Powders that don't run freely have to be swept into a tablet press's dies by a paddle that hangs from a gear case into the feeder's bowl. Below the case's underside the bowl is 8.5 mm deep and 94 mm across; above it, a 12 mm bush fills the case's 7 mm thick floor, and on that floor runs a 6 mm thick gear with an 8.06 mm square hole, widened to 13 mm over its upper 3 mm, while an O-ring of 16 × 2 mm at the underside must part powder from grease. The paddle turns at up to 120 rpm against 3 N m at most, touches food powder and is washed by hand; the yearly need is 80.

Vanes, hub and shaft are one piece of 316L, so no joint in the powder can hold residue after washing. It is turned as a disc, and the vanes and the square are milled.

Six vanes reach 92 mm across, 1 mm short of the bowl's wall, and are 7.3 mm high, with 0.5 mm free below and 0.7 mm above as drawn. They are 3 mm thick. If a lump stops one at its tip, the stress where the root fillet ends is 65 N × 31.3 mm / 10.95 mm³ = 186 MPa, just under the steel's yield of about 200 MPa; 2.5 mm would give about 270 MPa.

The 24 mm hub is drawn 0.1 mm below the case, where a groove 1.6 mm deep in its top face squeezes the O-ring by 0.3 mm against the underside. The shaft's shoulder is drawn 0.1 mm above the floor and carries the gear, and an 8 mm square drives it. Nothing holds the paddle up there: its weight and the O-ring push it down by that 0.1 mm, until the gear runs on the greased floor. The squeeze is then 0.2 mm, a tenth of the cord, and the vanes have 0.4 mm free below and 0.8 mm above. The M5 hole for the gear's screw stops 7 mm short of the powder side.

The part in OpenSCAD (millimetres):

```openscad
// Paddle, with its shaft up. z = 0 is the feeder's sole, 3 mm below the bowl's floor; the case's underside is at CASE_Z.

$fn = 96;

eps = 0.01;
BLEND = 3.5;
INLET_FLOOR = 3;
CASE_Z = 11.5;
GEAR_Z = 18.5;
GEAR_W = 6;
PADDLE_D = 92;
PADDLE_VANES = 6;
VANE_TOP = CASE_Z - 0.7;
PADDLE_BUSH = 12;
PADDLE_HUB = 24;
PADDLE_RING = [16, 2];
PADDLE_GROOVE = [2.6, 1.6];

foot = INLET_FLOOR + 0.5;
top = CASE_Z - 0.1;
middle = (PADDLE_RING[0] + PADDLE_RING[1]) / 2;
wide = PADDLE_GROOVE[0];
deep = PADDLE_GROOVE[1];

// A cylinder from z0 to z1.
module boss(d, z0, z1) {
    translate([0, 0, z0]) cylinder(d = d, h = z1 - z0);
}

// The hub and its vanes, with the inside corners filleted.
module vanes() {
    translate([0, 0, foot])
        linear_extrude(VANE_TOP - foot)
            offset(r = -BLEND) offset(delta = BLEND) {
                circle(d = PADDLE_HUB);
                for (i = [0 : PADDLE_VANES - 1])
                    rotate(i * 360 / PADDLE_VANES)
                        translate([8, -1.5]) square([PADDLE_D / 2 - 8, 3]);
            }
}

module groove() {
    rotate_extrude()
        translate([middle - wide / 2, top - deep]) square([wide, deep + eps]);
}

// A shaft along z from start to end, with chamfered ends.
module shaft(d, start, end, edge = 0.5) {
    r = d / 2;
    rotate_extrude()
        polygon([
            [0, start], [r - edge, start], [r, start + edge],
            [r, end - edge], [r - edge, end], [0, end]
        ]);
}

module rounded(size, r) {
    offset(r) square(size - 2 * r, center = true);
}

difference() {
    union() {
        difference() {
            union() {
                vanes();
                boss(PADDLE_HUB, foot, top);
            }
            groove();
        }
        shaft(PADDLE_BUSH - 0.06, foot, GEAR_Z + 0.1);
        translate([0, 0, GEAR_Z]) linear_extrude(GEAR_W / 2) rounded(8, 1.6);
    }
    boss(5, GEAR_Z - 8, GEAR_Z + GEAR_W);
}
```
